We need a post that carries the front end of a sheet-steel fender on a slope mower. It stands at the rear end of a channel formed by a 4 mm inner rail and the side plate; rail and plate are steel, with 40 mm clear between them. Take the rail's rear edge as datum and measure heights from its lower edge. Rail and side plate both end 73 up, and the side plate carries on 60 behind the datum. The fender's flat underside lies at 104, and its M6 screw comes down 20 behind the datum and 22 from the side plate. Nobody can reach a nut under there once the fender is on. A 4 mm lamp lead enters the channel 12 up, through a grommet for a 12 mm hole. An actuator fills the channel ahead. Branches may push the fender fore or aft with 200 N. Outdoors, wet and muddy. 1,200 a year.

The post has to close the channel's end, reach 31 mm above it and offer a flat seat with a captive thread. One strip of 4 mm S235 does all three: laser cut, bent once, welded in and powder coated with the frame.

It is 44 wide, so it spans the 40 mm gap and also covers the rail's end, which gives a weld on each side. The upright is 104 tall. The top flange runs 36 to the rear, because the screw lies there and the actuator is ahead. Its 8.7 hole takes an M6 clinch nut from below and leaves 16 from the hole's centre to the free edge.

A 200 N push bends the free part with 200 x 31 = 6.2 N m. On 44 x 4² / 6 = 117 mm³ that is 53 MPa, well inside mild steel. The 12 mm lead hole keeps 6 mm of plate below it.

The model, in OpenSCAD:

```openscad
// Fender post. Its origin is on the fender's seat, 104 above the rail's lower edge, at the rail's rear edge and 22 from the side plate; x points ahead, z up.
//
// The constants for places count from the mower's own origin.

$fn = 96;
eps = 0.01;

CLINCH_6 = 8.7;  // M6 clinch nut: shank
PLATE = 4;
SIDE_Y = 290;  // inner face of the side plates
RAIL_Y = 246;
RAIL_LOW = 330;
RAIL_REAR = -24;
LEAD_HOLE = 12;
FENDER_SEAT = 434;
POST_HOLE_Z = 342;  // the lamp's lead passes the fender post
FENDER_SCREW_X = -44;

SEAT_LENGTH = 36;
BEND = PLATE;  // inside radius

// A quarter circle about centre, from +x to +y.
function arc(centre, r) =
    [for (i = [0 : $fn / 4]) centre + r * [cos(i * 360 / $fn), sin(i * 360 / $fn)]];

// The section of the folded sheet, with its outer corner on the origin.
module folded(t, r, length, height) {
    centre = [-t - r, -t - r];
    inside = arc(centre, r);
    polygon(concat(
        [[0, -height]],
        arc(centre, r + t),
        [[-length, 0], [-length, -t]],
        [for (i = [len(inside) - 1 : -1 : 0]) inside[i]],
        [[-t, -height]]
    ));
}

module post() {
    difference() {
        rotate([90, 0, 0])
            linear_extrude(SIDE_Y - RAIL_Y, center = true)
                folded(PLATE, BEND, SEAT_LENGTH, FENDER_SEAT - RAIL_LOW);

        // fender screw's clinch nut
        translate([FENDER_SCREW_X - RAIL_REAR, 0, -PLATE - eps])
            cylinder(d = CLINCH_6, h = PLATE + 2 * eps);

        // lamp's lead
        translate([-PLATE - eps, 0, POST_HOLE_Z - FENDER_SEAT])
            rotate([0, 90, 0])
                cylinder(d = LEAD_HOLE, h = PLATE + 2 * eps);
    }
}

post();
```
